Inside a dental turbine's spindle, something must stop the bur's end from the front and the release plunger from behind, and seat the plunger's return spring. The spindle's bore steps from 2.53 mm up to 2.70 mm; the step faces rearward and is the datum. A pressed ring of 2.08 mm bore, chamfered by 0.1 mm, clamps the part against it. The chuck's fingers end 0.1 mm ahead of the datum.

Two wedges pass the part, one on each side, with their inner faces 1.7 mm apart. The plunger's annular face, 1.45 to 2.06 mm across, lands with up to 15 N, and the spring (1.4 mm outside) adds 3.5 N. There is 0.25 mm of axial room. 10,000 a year, steam sterilised.

The wedges leave room only for a strip across the bore. It is 1.6 mm wide, which clears them by 0.05 mm a side. Its ends are arcs of a 2.68 mm circle, so they centre it in the 2.70 mm bore and rest on the step.

It is 0.2 mm thick. Taken as a simple beam, half of 18.5 N acts about 0.7 mm from each support: 9.25 × 0.7 / (1.6 × 0.2² / 6) = about 600 MPa. That calls for hard spring strip, so I use stainless 301. The clamped ends help further.

It is blanked in one stroke and tumbled. The corners are rounded by 0.2 mm. With no holes or bends, the flat strip itself gives the bur, the spring and the plunger their faces.

The part in OpenSCAD (millimetres):

```openscad
// Spring seat. Clamped on a step in the spindle. It seats the spring, and stops both bur and plunger

$fn = 96;

TAIL_BORE = 2.7;
SEAT_D = TAIL_BORE - 0.02;
SEAT_W = 1.6;
SEAT_T = 0.2;

// disc with two straight sides
module seat_profile() {
    intersection() {
        circle(d = SEAT_D);
        square([SEAT_D + 1, SEAT_W], center = true);
    }
}

linear_extrude(height = SEAT_T)
    offset(r = SEAT_T)
        offset(delta = -SEAT_T)
            seat_profile();
```
